Forty times a year a camera head of about 2 kg has to be held level on the upright wall of a robot's mast head, in rain and with jolts of 3 g. On the head's axis the wall has a cable grommet 29 mm across that stands 2.5 mm proud, and three M6 threads on a 90 mm circle, one of them at the top; the wall ends 39 mm below the axis. The head brings a spigot 49.94 mm across and 20 mm long, with M4 threads half-way along it at both sides and on top; its shoulder must sit 44.7 mm from the wall, and its ball centre is 192 mm further out. A safety tether of 1.5 mm steel wire runs from the head to the mount's lower rim.

Everything here is round and on one axis, so the mount is turned from 6061-T6, then drilled, milled and powder coated. The socket is masked: 0.06 to 0.1 mm of powder on its wall would leave at most 49.88 mm for the spigot's 49.94.

With the whole head taken at its ball centre, a 3 g jolt gives 2 × 9.81 × 3 × 0.237 = 14 N m. The mount tips about the wall's lower edge, 84 mm below the top screw, which so carries 14 / 0.084 = 167 N. A flange 112 mm across and 6 mm thick is ample, and a short cone leads from it into the 64 mm body.

The socket is 50 mm across and 21 mm deep, so the spigot's shoulder seats before its end does. The side screws balance each other, and the top one draws the spigot against the socket's upper wall, which takes out the 0.06 mm of play. Flat seats 2 mm deep receive their heads. Behind the socket a 40 mm bore clears grommet and cable. Two 4 mm dimples lie at the sides.

A plain flange would give the safety tether nothing to hold, and a head that came loose would fall. So a 5 mm hole goes through the flange, 49 mm straight below the axis, where the flange hangs free. The hole begins 7.5 mm under the wall's edge, so the 1.5 mm wire can be looped through it, and 4.5 mm of metal is left to the rim. It is deburred on both faces to spare the wire.

The part in FreeCAD (millimetres):

```python
"""Upper mount; z = 0 is the wall's face, z runs outward along the head's axis, and y is up."""

import math
import FreeCAD as App
import Part
from FreeCAD import Vector

CLEAR = {3: 3.4, 4: 4.5, 5: 5.5, 6: 6.6, 8: 9, 10: 11, 16: 17}  # holes for screws
CROSSHEAD = 228.6
UPPER_AT = (351, 1464)
MOUNT_D, MOUNT_FLANGE, MOUNT_BOLTS, MOUNT_DIMPLE = 112, 6, (45, 3, 90), (4, 19, 3)  # the dimple's diameter, height and depth
TETHER_HOLE = (5, 49)  # its diameter, and how far it lies below the axis: under the wall's edge, so that the wire can be looped through
NECK_Z = -192
NECK_D = 64
SPIGOT_D = 50
SPIGOT_L = 20
NECK_SCREWS = (0, 90, 180)


def ring(radius, count, start=0):
    return [(radius * math.cos(a), radius * math.sin(a)) for a in (math.radians(start + 360 * k / count) for k in range(count))]


def chamfered(points):
    """A turned outline of (radius, z); a third number chamfers that corner."""
    out = []
    for before, p, after in zip([points[-1], *points], points, [*points[1:], points[0]]):
        if len(p) == 2:
            out.append(p)
            continue
        for q in (before, after):
            length = math.dist(p[:2], q[:2])
            out.append((p[0] + (q[0] - p[0]) * p[2] / length, p[1] + (q[1] - p[1]) * p[2] / length))
    return out


def lathe(points):
    corners = [Vector(r, 0, z) for r, z in chamfered(points)]
    face = Part.Face(Part.makePolygon([*corners, corners[0]]))
    turned = face.revolve(Vector(0, 0, 0), Vector(0, 0, 1), 360)
    return Part.makeSolid(turned.Shells[0])


NECK_DIRECTIONS = [Vector(math.cos(math.radians(a)), math.sin(math.radians(a)), 0) for a in NECK_SCREWS]
NECK_SEAT = NECK_D / 2 - 2
MOUNT_L = UPPER_AT[0] + NECK_Z - CROSSHEAD / 2
PROFILE = [(20, 0, 0.5), (MOUNT_D / 2, 0, 0.5), (MOUNT_D / 2, MOUNT_FLANGE, 1.5), (NECK_D / 2 + 5, MOUNT_FLANGE), (NECK_D / 2, MOUNT_FLANGE + 10), (NECK_D / 2, MOUNT_L, 1),
           (SPIGOT_D / 2, MOUNT_L, 1), (SPIGOT_D / 2, MOUNT_L - SPIGOT_L - 1), (20, MOUNT_L - SPIGOT_L - 1)]


def radial_rod(d, low, high, z, direction):
    return Part.makeCylinder(d / 2, high - low, Vector(0, 0, z) + direction * low, direction)


def make_upper_mount():
    mount = lathe(PROFILE)
    holes = [Part.makeCylinder(CLEAR[6] / 2, MOUNT_FLANGE, Vector(x, y, 0)) for x, y in ring(*MOUNT_BOLTS)]
    holes.append(Part.makeCylinder(TETHER_HOLE[0] / 2, MOUNT_FLANGE, Vector(0, -TETHER_HOLE[1], 0)))  # deburred on both faces
    for direction in NECK_DIRECTIONS:
        holes.append(radial_rod(CLEAR[4], 0, 40, MOUNT_L - SPIGOT_L / 2, direction))
        holes.append(radial_rod(8.5, NECK_SEAT, 40, MOUNT_L - SPIGOT_L / 2, direction))
    for direction in NECK_DIRECTIONS[::2]:
        holes.append(radial_rod(MOUNT_DIMPLE[0], NECK_D / 2 - MOUNT_DIMPLE[2], 40, MOUNT_DIMPLE[1], direction))
    for hole in holes:
        mount = mount.cut(hole)
    return mount


result = make_upper_mount()
Part.show(result)
```
